- Holds a robot's motor drivers, converter and control board upright between two steel floors, 367.7 mm apart. A technician works from the front only.
- Datum: lower floor, centreline. Positions are across, then up.
- Floor fixings: M5 at ±150, 17 mm ahead of the panel's back, on both floors.
- Two more M5 nuts stand 2 mm down from the upper floor at ±110, 41 mm ahead of the panel's back.
- Wheel driver at -62, 85, M4 holes 130 apart; two brush drivers at 82, 67 and 82, 137, holes 76 apart; converter at -25, 185, holes 54 apart; charge module at 110, 270, holes 36 apart. All are tapped in their backs.
- Control board at 0, 290, on M3 standoffs 140 x 80 apart.
- A tank stands 23 mm behind; frame posts rise just behind the panel, from ±165 outward.
- Units weigh 1.1 kg together and give off heat.
- 200 needed yearly.

The units are tapped from behind and the technician stands in front, so the whole panel has to come out. I bend one sheet into a channel with both flanges pointing forward. Four M5 screws, all reachable from the front, hold it with everything mounted.

The channel is 367.2 mm high. At the full 367.7 mm between the floors it would have no play, and a bend slightly out of size would jam it; the two upper screws draw the 0.5 mm shut.

Four notches, 20 mm wide at ±60 and ±110, run through the upper flange and its bend to 6 mm below the top. Without them the flange would run into the two nuts at ±110, which hang 1.5 mm into its way, and into two rubber grommets at ±60, in line with the nuts. The grommets are 16 mm wide and hang 3.7 mm down, so they pass with 2 mm free on each side and 2.8 mm below. The robot's hood, whose pegs stand in them, has to be off first.

The material is 2.28 mm 5052 aluminium. It bends without cracking, needs no coating and spreads the drivers' heat over the plate. The flanges are 28 mm deep, which leaves 11 mm beyond the screw line.

At 328 mm wide it ends 1 mm short of the posts on each side. The back is flat apart from low screw heads, so the tank's 23 mm gap stays open. Ten 4.5 mm holes take the units' screws, and four 4.2 mm holes take pressed-in standoffs. A laser cuts the outline and the unit holes in one setting.

The part in CadQuery (millimetres):

```python
"""Electronics panel. Z points up and the lower floor lies at z = 500; the front is -Y, and the panel's back lies at y = -221."""

import cadquery as cq

STEEL_THIN = 2.28


def mirrored(x, *rest):
    return [(x, *rest), (-x, *rest)]


SHELF_Z = 500
TOP_Z = 870
BOX_Y, BOX_HALF, BOX_SCREW = -221, 164, (150, -238)
BOX_PLAY = 0.5                                # under the upper floor
NOTCH_WIDE, NOTCH_DEEP = 20, 6                # past the grommets at 60 and the nuts at 110 that hang from the upper floor
PANEL_UNITS = {"Wheel driver": ((150, 97, 31), [(-62, 585)]), "Brush driver": ((96, 61, 28), [(82, 567), (82, 637)]),
               "Converter": ((74, 74, 32), [(-25, 685)]), "Charge diode": ((56, 44, 22), [(110, 770)])}
BOARD_Z = 790
BOARD_HOLES = [(x, y) for x in (-70, 70) for y in (-40, 40)]


def unit_screws(units):
    return [(x + way * (size[0] / 2 - 10), z) for size, places in units.values() for x, z in places for way in (-1, 1)]


t, top = STEEL_THIN, TOP_Z - STEEL_THIN - BOX_PLAY

# The bent sheet; every bend has an inside radius of 1.1 t
inside = (
    cq.Workplane("XY", origin=(0, BOX_Y - 28, SHELF_Z + t))
    .box(2 * BOX_HALF, 28 - t, top - SHELF_Z - 2 * t, centered=(True, False, False))
    .edges("|X and >Y").fillet(1.1 * t)
)
panel = (
    cq.Workplane("XY", origin=(0, BOX_Y - 28, SHELF_Z))
    .box(2 * BOX_HALF, 28, top - SHELF_Z, centered=(True, False, False))
    .edges("|X and >Y").fillet(2.1 * t)
    .cut(inside)
)

flange_holes = (
    cq.Workplane("XY", origin=(0, 0, SHELF_Z))
    .pushPoints(mirrored(*BOX_SCREW))
    .circle(5.5 / 2)
    .extrude(top - SHELF_Z)
)
back = cq.Workplane("XZ", origin=(0, BOX_Y, 0))
unit_holes = back.pushPoints(unit_screws(PANEL_UNITS)).circle(4.5 / 2).extrude(t)
board_holes = back.pushPoints([(x, BOARD_Z + y) for x, y in BOARD_HOLES]).circle(4.2 / 2).extrude(t)
notches = (                                   # through the upper flange and its bend
    cq.Workplane("XY", origin=(0, BOX_Y, top))
    .pushPoints(mirrored(60, 0) + mirrored(110, 0))
    .rect(NOTCH_WIDE, 60)
    .extrude(NOTCH_DEEP, both=True)
)

result = panel.cut(flange_holes).cut(unit_holes).cut(board_holes).cut(notches)
```
